- Job: hold one lithium pack of a walking exoskeleton, and slide down into a dock behind the waist without tools.
- Datum: the middle of the dock's plinth, on which the case stands.
- Dock: opening 60.8 × 45.8 mm with 4 mm corners, walls 2 mm thick (6 mm in front), rim 52 mm up. The plinth is 52 × 18 mm, and the drained floor round it lies 2 mm lower.
- Contacts: four blades rise 6 mm from the plinth, within 16 × 5 mm. They enter a block of 20 × 8 × 2 mm under the pack.
- Latch: a 16 mm wide sprung tongue on the rear wall. Its hook has its underside 46 mm up and reaches to 20.9 mm from the middle. The tongue stands above the rim.
- Pack: 55.6 × 33 × 84 mm, 340 g. Its cells grow 3.3 mm in thickness with age and may give off gas. A foam pad of 50 × 76 × 4 mm is stuck on its front and on its rear face, and only its lower end is bonded to the case.
- Top: closed by a separate lid.
- Light rain must not reach the contacts.
- 200 a year.

The case must keep water from the blades and give the cells room to swell. I print it in PA12 and paint it. The lip, skirt and latch pocket point in different directions, and 200 a year don't pay for a mould with slides.

Outside it is 60 × 45 mm, 0.4 mm clear of the dock all round. The cell room is 56 × 39 mm, which leaves 3 mm on each face of the pack, 6 mm in all against 3.3 mm of growth. The foam pads fill that room and keep the pack from rattling. Full growth squeezes each to 1.35 mm, a third of its free 4 mm, which soft open-cell foam allows. Two 2.5 mm holes in the floor vent that room.

A chamfered lip reaches 2 mm over the dock's rim, 0.5 mm above it, and is cut away for the latch. Below, a skirt hangs 1.5 mm past the seat, so water running down the case drips off outside the plinth. The latch pocket is 1.8 mm deep. The front and rear walls are therefore 3 mm thick, and 1.2 mm remain behind the pocket. The side walls need only 2 mm.

CAD program (FreeCAD, mm):

```python
"""Battery case. From the middle of the plinth's top, x runs across, y up and z to the rear."""

import FreeCAD as App
import Part
from FreeCAD import Vector

LEFT, RIGHT = -1, 1
SIDES = (LEFT, RIGHT)
PACK_W = 55.6
PACK_T = 33
PACK_WALL = 2
DOCK_PLAY = 0.4
SWELL = 3
BATTERY_W, BATTERY_T, BATTERY_H = 60, 45, 88
DRIP = 1.5
DOCK_FLOOR = 12
DOCK_H = 64
LATCH_Z = 46
BARB = 2


def block(xs, ys, zs):
    return Part.makeBox(xs[1] - xs[0], ys[1] - ys[0], zs[1] - zs[0], Vector(xs[0], ys[0], zs[0]))


def edges_at(shape, y):
    return [e for e in shape.Edges if abs(e.CenterOfMass.y - y) < 1e-5]


CELL_ROOM_W = PACK_W + 0.4
CELL_ROOM_T = PACK_T + 2 * SWELL


def upright(w, t, r, y, h):
    """A block with rounded upright edges, from y up by h."""
    shape = block((-w / 2, w / 2), (y, y + h), (-t / 2, t / 2))
    return shape.makeFillet(r, edges_at(shape, y + h / 2))


def make_battery_case():
    """A lip sheds rain over the dock's rim, and what runs down the case drips off its skirt, clear of the contacts."""
    rim, over = DOCK_H - DOCK_FLOOR + 0.5, DOCK_PLAY + PACK_WALL
    lip = upright(BATTERY_W + 2 * over, BATTERY_T + 2 * over, 4 + over, rim, 4)
    lip = lip.makeChamfer(2, edges_at(lip, rim + 4))
    lip = lip.cut(block((-9, 9), (rim, BATTERY_H), (0, BATTERY_T)))  # the latch's way

    part = upright(BATTERY_W, BATTERY_T, 4, -DRIP, BATTERY_H + DRIP)
    part = part.makeChamfer(0.8, edges_at(part, -DRIP))
    part = part.fuse(lip).removeSplitter()
    part = part.cut(upright(CELL_ROOM_W, BATTERY_T - 2 * PACK_WALL, 2, -DRIP, DRIP))
    part = part.cut(upright(CELL_ROOM_W, CELL_ROOM_T, 2, PACK_WALL, BATTERY_H))
    part = part.cut(block((-10.3, 10.3), (0, PACK_WALL), (-4.3, 4.3)))
    for way in SIDES:  # vents
        part = part.cut(Part.makeCylinder(2.5 / 2, PACK_WALL, Vector(0, 0, way * (PACK_T + SWELL) / 2), Vector(0, 1, 0)))
    part = part.cut(block((-9, 9), (LATCH_Z - 0.5, LATCH_Z + 7), (BATTERY_T / 2 - BARB + 0.2, BATTERY_T)))  # the latch's pocket
    return part.removeSplitter()


result = make_battery_case()
Part.show(result)
```
